- Job: keep rain out of the joint between a drone's wing and the open top of its body. The wing is lowered on once and rarely comes off.
- Datum: the wing's leading edge, in its middle; distances back along the flat underside and to each side, in mm.
- The gap between wing and body rim is 1.4.
- The rim's outer edge runs about 140 to the side at the front, 160 at 100 back, and 168 from 220 back. A cross rim closes it from 351 to 360 back.
- In front the rim reaches 18 back, and turns up round the leading edge, whose radius is 10.5. In that round the gap opens to 1.9.
- Slots in the wing's underside reach 149 to the side, from 82 to 266 back; keep them clear.
- Rain and sun, -25 to 55 °C. 60 a year.

A closed loop of closed-cell foam, 2 mm thick, is pressed to 1.4 in the gap, a squeeze of 30%. That seals without pushing hard on a thin body rim.

The loop follows the rim's outer edge. Along the sides its inner edge lies at 151 mm, which clears the wing's slots at 149 and still leaves a band up to 19 mm wide, so small errors in the rim's place don't matter. At the back a 10 mm strip from 351 to 361 covers the cross rim.

In front the flat loop alone would leave the upturned rim open. Its front strip is therefore longer and is bent up into a quarter turn that hugs the leading edge. Where the gap opens to 1.9 mm the foam is squeezed by only 5%, so the bend fills the groove but is not the seal. The strip's flat part, which lies on the rim as far as 18 mm back, has the full 30% and closes the loop. All of it is laser cut from sheet in one piece, so there are no butt joints to leak.

The model, in OpenSCAD:

```openscad
// Wing seal. Foam between the body's rim and the wing, drawn unpressed: y runs back from the
// leading edge, and the wing's flat underside is at z = 2.

$fn = 96;

NOSE_R = 10.5;
SEAL_T = 2;
SEAL_FRONT = 18;
eps = 0.01;

outer = [[141, NOSE_R, 0], [141, 12, 0], [153, 48], [163, 100], [168, 160], [170, 220], [169, 361]];
inner = [[151, 351], [151, 86], [128, SEAL_FRONT + 2]];

// Points along an arc, both ends included.
function arc(centre, r, start, sweep) =
    let (n = max(2, ceil(abs(sweep) / 360 * $fn)))
    [for (i = [0:n]) centre + r * [cos(start + sweep * i / n), sin(start + sweep * i / n)]];

// The arc that rounds corner p between its neighbours a and b.
function corner(a, p, b, r) =
    let (
        d1 = (p - a) / norm(p - a),
        d2 = (b - p) / norm(b - p),
        turn = atan2(cross(d1, d2), d1 * d2),
        n = sign(turn) * [-d1.y, d1.x],
        centre = p - d1 * r * tan(abs(turn) / 2) + n * r
    )
    arc(centre, r, atan2(-n.y, -n.x), turn);

// An outline from its half at +x.
function symmetric(points) = [
    each points,
    for (i = [len(points) - 1:-1:0])
        let (p = points[i]) [-p[0], for (j = [1:len(p) - 1]) p[j]]
];

// A polygon with its corners rounded; a point's third number is a radius of its own.
module rounded(points, radius) {
    n = len(points);
    xy = [for (p = points) [p[0], p[1]]];
    polygon([
        for (i = [0:n - 1])
            let (r = len(points[i]) > 2 ? points[i][2] : radius)
            each r > 0 ? corner(xy[(i + n - 1) % n], xy[i], xy[(i + 1) % n], r) : [xy[i]]
    ]);
}

// The front edge, curled up a quarter turn around the nose.
module nose() {
    width = 2 * outer[0][0];
    translate([-width / 2, NOSE_R, NOSE_R + SEAL_T])
        rotate([90, 0, 90])
            linear_extrude(width)
                polygon([
                    each arc([0, 0], NOSE_R + SEAL_T, 180, 90),
                    [eps, -NOSE_R - SEAL_T],
                    [eps, -NOSE_R],
                    each arc([0, 0], NOSE_R, 270, -90)
                ]);
}

union() {
    linear_extrude(SEAL_T)
        difference() {
            rounded(symmetric(outer), 3);
            rounded(symmetric(inner), 3);
        }
    nose();
}
```
